Please design the raised neck in the middle of a spin coater's bowl. It keeps liquid on the bowl's floor away from the opening through which the spindle's fixed stem rises; electrics lie below.

Datum: the floor's wet face, on the bowl's axis. The floor is 0.8 mm 304 sheet with an 84 mm hole. The stem is a 48 mm cylinder, and the bowl may end up 3.5 mm off it in any direction without touching. Once the bowl is in, a soft rubber collar, 47 bore, 70 outside and 2 thick, is pushed down the stem and has to seal on top of the neck wherever it lands.

A removable liner hangs above: its lower edge, 80 to 81 in diameter, is 7.5 mm over the floor. Nothing loads the neck except a light push on the collar. It meets photoresist, PGMEA, isopropanol and ethanol. Quantity: 150 a year.

The opening must let the stem stray by 3.5 mm and still be covered by the collar. At 56 mm it has 4 mm round the stem, so 0.5 is left at worst. The collar reaches to radius 35, and the far edge of a shifted opening to 28 + 3.5 = 31.5, so they still overlap by 3.5 mm.

The top is a flat ring for the collar, 7 mm above the floor. Liquid would have to stand that deep before it reached the seal. From there the wall falls steeply to a flat foot, 96 mm across, which stays below the liner's edge and laps the floor round its hole.

I spin it from 304, which these solvents leave alone, in 0.8 mm like the floor, so that both sheets melt evenly when the foot is TIG-welded all round. It is polished after welding. A shape this shallow needs only a simple mandrel.

The model, in FreeCAD:

```python
"""Centre cone. The bowl's raised centre, TIG-welded all round on the gutter"""

import math

import FreeCAD as App
import Part
from FreeCAD import Vector

BOWL_T = 0.8
GUTTER_Z = 195
CONE_R, CONE_TOP_R, CONE_Z, NECK_D = 46, 37, 202, 56


def outline(points):
    """A closed face in the XZ plane; a corner (x, z, r) is rounded by r."""
    spots = [Vector(p[0], 0, p[1]) for p in points]
    corners = []
    for i, (p, spot) in enumerate(zip(points, spots)):
        if len(p) == 2:
            corners.append([spot])
            continue
        r = p[2]
        back = (spots[i - 1] - spot).normalize()
        ahead = (spots[(i + 1) % len(spots)] - spot).normalize()
        inward = (back + ahead).normalize()
        half = back.getAngle(ahead) / 2
        setback = r / math.tan(half)
        corners.append([spot + back * setback, spot + inward * (r / math.sin(half) - r), spot + ahead * setback])
    edges = []
    for corner, following in zip(corners, corners[1:] + corners[:1]):
        if len(corner) == 3:
            edges.append(Part.Arc(*corner).toShape())
        edges.append(Part.LineSegment(corner[-1], following[0]).toShape())
    return Part.Face(Part.Wire(edges))


def sheet_section(points, thickness):
    """The section of a sheet that lies on the left of a line; a corner (x, z, r) is bent with that inside radius."""
    spots = [Vector(p[0], 0, p[1]) for p in points]
    ways = [(b - a).normalize() for a, b in zip(spots, spots[1:])]
    near, far = [], []
    for p, spot, before, after in zip(points, spots, ways[:1] + ways, ways + ways[-1:]):
        across = spot + (before + after).cross(Vector(0, 1, 0)) * (thickness / (1 + before.dot(after)))
        left = before.cross(after).y < 0
        near.append((spot.x, spot.z, *[r + thickness * left for r in p[2:]]))
        far.append((across.x, across.z, *[r + thickness * (not left) for r in p[2:]]))
    return outline(near + far[::-1])


CONE_PROFILE = [(NECK_D / 2, CONE_Z - GUTTER_Z - BOWL_T), (CONE_TOP_R, CONE_Z - GUTTER_Z - BOWL_T, 3), (CONE_R - 4, 0, 2), (CONE_R + 2, 0)]

result = sheet_section(CONE_PROFILE, BOWL_T).revolve(Vector(0, 0, 0), Vector(0, 0, 1), 360)
Part.show(result)
```
